- The upright wall of a tank that parts water from a vacuum pump's exhaust.
- Datum: the floor and the tank's vertical axis.
- Inlet: a level 60.3 mm pipe from the front, 571.5 mm up, its axis 134 mm left of the tank's, so that the water whirls.
- Overflow: a 70 mm socket at the rear, 332 mm up. Return to the pump: a 42 mm socket at the left, 187 mm up.
- Dished heads, 62 mm deep, close both ends. The lower one has a drain reaching 53 mm further down, which needs 40 mm above the floor.
- Gas: up to 6,300 L/min at the start of a run, open to atmosphere. It should rise slowly enough to drop its water.
- Three legs, pipes and heads are joined to the wall for good.
- Whole tank under 1 m high. 150 a year.

The offset inlet sets the least size: 134 + 30 mm to the pipe's far side, plus the wall. I take 350 mm outside. Gas then rises at 0.105 m³/s / 0.093 m² = 1.1 m/s at worst, slow enough for drops to fall.

The wall starts 160 mm above the floor, which leaves 45 mm under the drain, and ends at 736 mm, some 134 mm above the inlet pipe, so that spray can settle before the top.

There is no pressure to speak of, so 3 mm mild steel is chosen for welding and stiffness. The three openings are cut by laser in the flat sheet, shaped so that they fit the level pipes once it is rolled. One straight seam runs down the front, well clear of the inlet. Only 6 mm of wall is left under the return socket's hole, so that weld and the head's must be made with care. Paint follows welding.

The model, in FreeCAD:

```python
"""Tank shell."""

import FreeCAD as App
import Part
from FreeCAD import Vector
from math import asin, cos, degrees, radians, sin

G1_OUTER, G2_OUTER = 42, 70  # outside diameters of the steel sockets, for ISO 228 pipe threads G1 and G2


def ring_of(radius, count, start=45, centre=(0, 0)):
    turns = [radians(start + 360 * k / count) for k in range(count)]
    return [(centre[0] + radius * cos(a), centre[1] + radius * sin(a)) for a in turns]


PAD_Z, BLOCK_H, MOTOR_H = 88, 54, 160
SHAFT_Z = PAD_Z + BLOCK_H + MOTOR_H
ECCENTRIC = 21  # the shaft lies above the casing's centre
CASING_Z = SHAFT_Z - ECCENTRIC
PUMP_X = 421
TANK_X = 744
CYLINDER_L, PLATE_RIM, MIDDLE_RIM = (169, 71), 8, 25
HALF_STACK = sum(CYLINDER_L) / 2 + PLATE_RIM + MIDDLE_RIM
FACE_X = (PUMP_X - HALF_STACK, PUMP_X + HALF_STACK)  # joint faces of the side covers
GASKET_GAP = 1.5
PARTING = 36
NECK_TOP = 194
WATER_Y = -94
PIPE_D = 60.3
JOINT_Z, NECK_X = CASING_Z + NECK_TOP + GASKET_GAP, (FACE_X[0] - PARTING, FACE_X[1] + PARTING)
ELBOW_RISE = 95
TANK_R = 175
TANK_T = 3
SHELL_Z = (160, 736)
TANK_H = 826
SEAM = 0.5
FEED_Z = CASING_Z + WATER_Y
OVERFLOW_Z = SHAFT_Z + 30
SOCKET_PLAY = 0.08
INLET_X = NECK_X[1] - TANK_X
INLET_Z = JOINT_Z + ELBOW_RISE
OPENINGS = [(G1_OUTER, 180, 0, FEED_Z), (G2_OUTER, 90, 0, OVERFLOW_Z), (PIPE_D, 270, INLET_X, INLET_Z)]  # pipe, direction, offset, height


def opening(d, direction, offset, z, count=24):
    """Where a level pipe passes the shell, as (degrees round the tank, z)"""
    rim = []
    for across, up in ring_of(d / 2 + SOCKET_PLAY, count, 0):
        radius = TANK_R - TANK_T * (1 if not offset else 0.5 if abs(across) < 1 else across * offset > 0)  # the face on which the pipe bears
        rim.append((direction + degrees(asin((offset + across) / radius)), z + up))
    return rim


base = Vector(0, 0, SHELL_Z[0])
height = SHELL_Z[1] - SHELL_Z[0]
shell = Part.makeCylinder(TANK_R, height, base).cut(Part.makeCylinder(TANK_R - TANK_T, height, base))
seam = Part.makeBox(SEAM, 2 * TANK_R, 2 * TANK_H, Vector(-SEAM / 2, -2 * TANK_R, -TANK_H))  # the welded seam
shell = shell.cut(seam)

for pipe in OPENINGS:
    rims = []
    for r in (TANK_R - 50, TANK_R + 50):
        curve = Part.BSplineCurve()
        curve.interpolate(
            Points=[Vector(r * cos(radians(a)), r * sin(radians(a)), z) for a, z in opening(*pipe)],
            PeriodicFlag=True,
            Parameters=[float(k) for k in range(25)],
        )
        rims.append(curve.toShape())
    wall = Part.makeRuledSurface(*rims)
    pieces = shell.generalFuse([wall])[0].Solids
    shell = max(pieces, key=lambda solid: solid.Volume)  # the slug falls out

result = shell
Part.show(result)
```
